Two of these hold a plastic oil tank down on a vehicle's deck, 40 a year in all. The tank is 552 mm long and 325 mm high with upper corners of 55 mm radius, weighs 55 kg full, varies by 1% in size and swells when warm, so a sponge strip 30 mm wide and 12 mm thick lies between and should be squeezed to 8 mm. M8 screws go through the deck 306 mm either side of the tank's middle, and jolts can lift the tank with a force equal to its weight, in rain and mud.

A band of 2 mm S235, 30 mm wide like the sponge, runs over the tank and ends in two feet. It is laser-cut and folded, then powder-coated, so no forming tool is needed.

Its inner face stays 8 mm off the ends and top, which squeezes the sponge by a third and leaves it to take up the tank's tolerance and growth. Each round corner is followed by one 45° facet between two plain bends; at its middle the gap is again about 8 mm. That makes six bends in all, folded from the feet inward.

The feet are the weakest place. With two straps, a jolt puts 135 N on each foot, about 14.5 mm from the edge of the screw head: 2.0 N m on a section of 20 mm³, or 100 MPa. The 9 mm holes are 612 mm apart.

The part in build123d (millimetres):

```python
"""Main tank strap."""

from collections import namedtuple
from functools import cache
from build123d import *

DECK = 1035
SHELF_Z = 1495
Tank = namedtuple("Tank", "at length width height corner")
MAIN_TANK, HEADER_TANK = Tank(Pos(-1105, 372, DECK), 552, 350, 325, 55), Tank(Pos(-1220, 372, SHELF_Z), 335, 260, 170, 26)
STRAP_W, STRAP_T, STRAP_Y, STRAP_FOOT = 30, 2, 76, 30
STRAP_GAP = 8
CLEAR = {3: 3.4, 4: 4.5, 5: 5.5, 6: 6.6, 8: 9, 10: 11, 12: 13.5, 16: 17.5, 20: 22, 36: 37}
CUT = Mode.SUBTRACT


def shape(corners, plane=Plane.XY):
    """A sketch of corners (x, y), or (x, y, radius) where they are rounded."""
    with BuildSketch(plane) as sketch:
        Polygon(*[c[:2] for c in corners], align=None)
        for x, y, radius in (c for c in corners if len(c) == 3):
            fillet(sketch.vertices().sort_by_distance((x, y, 0))[0], radius)
    return sketch.sketch


def prism(corners, z0, z1, plane=Plane.XY, mode=Mode.ADD):
    extrude(shape(corners, plane.offset(z0)), z1 - z0, dir=plane.z_dir, mode=mode)


def rods(points, d, z0, z1, plane=Plane.XY, mode=Mode.ADD, sides=0):
    """Round bosses, or prisms of so many sides that are d across their flats."""
    with BuildSketch(plane.offset(z0)) as sketch:
        with Locations(*points):
            RegularPolygon(d / 2, sides, major_radius=False) if sides else Circle(d / 2)
    extrude(sketch.sketch, z1 - z0, dir=plane.z_dir, mode=mode)


def drill(points, d, z0, z1, plane=Plane.XY):
    rods(points, d, z0, z1, plane, CUT)


def fold(line, thickness, radius, y0, y1):
    """Sheet that is folded along y; line is its middle in x and z."""
    ways = [Vector(b[0] - a[0], b[1] - a[1]).normalized() for a, b in zip(line, line[1:])]
    sides = []
    for side in (1, -1):
        corners = []
        for k, point in enumerate(line):
            a, b = ways[max(k - 1, 0)], ways[min(k, len(ways) - 1)]
            spot = Vector(*point) + Vector(-a.Y - b.Y, a.X + b.X) * (side * thickness / 2 / (1 + a.dot(b)))
            corners.append((spot.X, spot.Y) if k in (0, len(ways)) else (spot.X, spot.Y, radius + thickness * (a.cross(b).Z * side < 0)))
        sides += corners[::side]
    prism(sides, -y1, -y0, Plane.XZ)


def strap_feet(tank):
    return [(side * (tank.length / 2 + STRAP_FOOT), y) for side in (-1, 1) for y in (-STRAP_Y, STRAP_Y)]


def round_tank(tank, off, low):
    """Half the line that runs so far off a tank's ends and top."""
    x, z, corner = tank.length / 2 + off, tank.height + off, (tank.corner if tank is HEADER_TANK else 0.58 * tank.corner) + 0.58 * off
    return [(x, low), (x, z - corner), (x - corner, z)]


def strap_line(tank):
    half = [(tank.length / 2 + STRAP_FOOT + 12, STRAP_T / 2), *round_tank(tank, STRAP_GAP + STRAP_T / 2, STRAP_T / 2)]
    return half + [(-x, z) for x, z in reversed(half)]


@cache
def make_strap(tank):
    with BuildPart() as strap:
        fold(strap_line(tank)[::-1], STRAP_T, 2, -STRAP_W / 2, STRAP_W / 2)
        drill([(x, 0) for x, _ in strap_feet(tank)[::2]], CLEAR[8], 0, STRAP_T)
    return strap.part


result = make_strap(MAIN_TANK)
```
